The sheet steel door of an outdoor cabinet has a window opening of 728 x 286 mm with corners of 90 mm radius, and its edge needs an outer trim that also clamps pane and gasket from outside. Eight 5 mm holes in the door, 11 mm outside the opening, wait for its fixings: three along the top and three along the bottom, 270 mm apart, and one at the middle of each end. Pressed louvres begin 21 mm to the right of the opening; the door is 1.52 mm thick and stands in rain and sun, nothing should be undone from outside, and 300 frames are needed a year.

The thin door alone would bow between fixings 270 mm apart and let the gasket leak, so the frame has to be the stiff part. I cut it from 3.04 mm S235, twice the door's thickness.

Its inner edge follows the opening exactly. The rim is 18 mm wide all round, which covers the holes at 11 mm and leaves 3 mm to the louvres. That makes it 764 x 322 mm outside, with corners of 108 mm.

The face has no holes. M5 studs are welded to the back and pass through the door, so the nuts are inside and nobody can take the pane out from outside. Mild steel takes those welds readily and is painted with them on. They don't fit the door's 5 mm holes, though: an M5 stud has practically no play there, and eight welded ones, with collars of about 6.5 mm at their feet, can't all enter. I therefore ask the door's designer to open all eight holes to 8 mm before the door is painted, and the frame goes on only once that is done. Each collar then has about 0.75 mm all round, and the rim still covers the holes with 3 mm to spare.

A closed ring like this is a single laser profile with no joint to rust.

The part in CadQuery (millimetres):

```python
"""Window frame."""

import cadquery as cq

WINDOW_W = 728
WINDOW_H = 286
WINDOW_R = 90
WINDOW_RIM = 18
LUG_T = 3.04


def rounded(length, width, radius, thickness):
    """A plate with round corners."""
    return (
        cq.Workplane("XY")
        .box(length, width, thickness, centered=(True, True, False))
        .edges("|Z")
        .fillet(radius)
    )


rim = WINDOW_RIM
t = LUG_T

opening = rounded(WINDOW_W, WINDOW_H, WINDOW_R, t)
result = rounded(WINDOW_W + 2 * rim, WINDOW_H + 2 * rim, WINDOW_R + rim, t).cut(opening)
```
